Inside each forearm of a posable show figure runs a bone that carries the armour and the hand. All heights are below the elbow pivot. At the top it joins the outer face of a 10 mm thick elbow plate, whose tail ends at 50 mm; round the pivot, a clamping stack on that same face takes up a 12 mm radius on the lower side. At 302 mm a plastic wrist closes the arm. Its plug reaches 24 mm up into the bone and is held by a 2.9 mm screw from the outer side at 290 mm. The armour takes 4 mm rivets from the inner side at 75 and 245 mm, and leaves room 44 mm deep and about 39 mm wide at the elbow, narrowing to 34 mm at the wrist. Visitors may pull at the wrist screw with 50 N in any direction. The yearly need is two, for dry places.

A hollow section gives the wrist its socket, and flat sides suit the elbow plate and the armour. That leads to square 6063-T6 tube, sawn to 284 mm and drilled.

It is 15 mm wide with a 1.5 mm wall and has a section modulus of 332 mm³. Where the elbow plate ends, the pull makes 50 N x 0.24 m = 12 N m, or 36 MPa. The upper rivet hole weakens one wall, but the moment is smaller there and the stress stays near 40 MPa. A diagonal pull raises both to about 51 MPa. Welding softens the tube near the plate to a yield strength of about 65 MPa, so it holds, but only by a factor of about 1.3.

The tube starts 18 mm below the pivot, 6 mm clear of the clamping stack, and overlaps the plate's tail by 32 mm for welding. Two 4.1 mm holes in the inner wall take the rivets. A 3.2 mm hole in the outer wall passes the wrist's screw. Coating follows the welding.

CAD program (OpenSCAD, mm):

```openscad
// Forearm spar. z = 0 is its upper end, 18 mm below the elbow pivot; -x is the inner side.

$fn = 96;

LIGHT_WALL = 1.5;
SPAR_W = 15;
SPAR_GAP = 18;
FOREARM = 302;
FORE_RIVET_ZS = [-75, -245];
WRIST_PLUG_L = 24;
RIVET_HOLE = 4.1;
WRIST_SCREW_HOLE = 3.2;

FORE_SPAR_L = FOREARM - SPAR_GAP;
WRIST_SCREW_Z = WRIST_PLUG_L / 2 - FOREARM;

eps = 0.5;

// A hole drilled along +z, from just above the surface at z = 0.
module drill(d, depth) {
    translate([0, 0, -eps])
        cylinder(d = d, h = depth + eps);
}

module box_tube(w, h, wall) {
    difference() {
        square([w, h], center = true);
        square([w - 2 * wall, h - 2 * wall], center = true);
    }
}

difference() {
    translate([0, 0, -FORE_SPAR_L])
        linear_extrude(height = FORE_SPAR_L)
            box_tube(SPAR_W, SPAR_W, LIGHT_WALL);

    // Rivet holes in the inner wall
    for (z = FORE_RIVET_ZS)
        translate([-SPAR_W / 2, 0, z + SPAR_GAP])
            rotate([0, 90, 0])
                drill(RIVET_HOLE, LIGHT_WALL + 1);

    // Wrist screw hole in the outer wall
    translate([SPAR_W / 2, 0, WRIST_SCREW_Z + SPAR_GAP])
        rotate([0, -90, 0])
            drill(WRIST_SCREW_HOLE, LIGHT_WALL + 1);
}
```
